This piece passes a finger's push through the drone's roof to a switch on the circuit board. Heights are from the board's top face, on the switch's axis.

- Switch: plunger 3.5 mm across, its top at 5.0 mm. It moves 0.25 mm and needs 1.6 N.
- Roof: a hole of 8.3 mm, with its outside at about 11.1 mm. A flat stop face surrounds the hole on the inside, at 8.2 mm, out to 10.2 mm across.
- Below the stop face a circle of 12 mm is free.

The button goes in from below before the board does, and must not fall out or rattle far. Tolerances must never leave the switch held down. It is red like the other trim. Quantity: 200,000 a year.

The danger is a switch held down by a stack of tolerances. So the button simply rests on the plunger, and its flange lies 0.35 mm below the roof's stop face. Any error within that gap turns into play and not into pressure on the switch.

It is moulded in ABS and lacquered red. The head is 8 mm across in the 8.3 mm hole and stands about 0.6 mm proud, more than twice the switch's travel, so it still works when pressed. The top is dished by 0.35 mm to centre the finger.

The flange is 9.8 mm across. It overlaps the hole's edge by 0.75 mm and keeps the button in.

A central stem of 2.2 mm reaches the plunger. The space round it is hollow, which leaves skirt and top about 1 mm thick. A solid stem would be 2.4 mm across where it meets the 1.05 mm top; a rib there should be no thicker than about 0.6 of the top, which is 0.63 mm. The middle of the show face would sink, and the lacquer wouldn't hide it. So the stem has a bore from its lower end to the underside of the top, 5.3 mm deep. The bore narrows from 1.3 mm to 1.2 mm, to release its core pin. That leaves the stem a wall of 0.45 mm at the plunger and 0.62 mm at the top, which still carries the push: 1.6 N on an end of 2.5 mm² is under 1 MPa.

The part in build123d (millimetres):

```python
"""Power button. The switch's axis is z, and the board's top face lies at z = 26.4."""

from build123d import *

BUTTON_D = 8
BUTTON_TOP = 38.1
BUTTON_STOP = 34.6
BUTTON_FLANGE = 0.9
BUTTON_PLAY = 0.35  # it lies on the switch, this far under its stop, so that no tolerance holds the switch down
BOARD_Z = 25.6
BOARD_T = 0.8
BOARD_TOP = BOARD_Z + BOARD_T
SWITCH_H = 5

r, stem, plunger, flange = BUTTON_D / 2, 1.1, BOARD_TOP + SWITCH_H, BUTTON_STOP - BUTTON_PLAY
bore = 0.65  # radius at the stem's lower end; it keeps the stem's wall thin, so that the show face doesn't sink
with BuildPart() as part:
    with BuildSketch(Plane.XZ):
        Polygon((bore, plunger), (stem, plunger), (stem + 0.12, BUTTON_TOP - 1.4), (r - 1.05, BUTTON_TOP - 1.4), (r - 0.95, flange - BUTTON_FLANGE),
                (r + BUTTON_FLANGE, flange - BUTTON_FLANGE), (r + BUTTON_FLANGE, flange), (r + 0.03, flange), (r - 0.03, BUTTON_TOP - 0.5), (r - 0.5, BUTTON_TOP), (r - 1, BUTTON_TOP), (r - 1.3, BUTTON_TOP - 0.25), (0, BUTTON_TOP - 0.35),
                (0, BUTTON_TOP - 1.4), (bore - 0.05, BUTTON_TOP - 1.4), align=None)
    revolve(axis=Axis.Z)

result = part.part
```
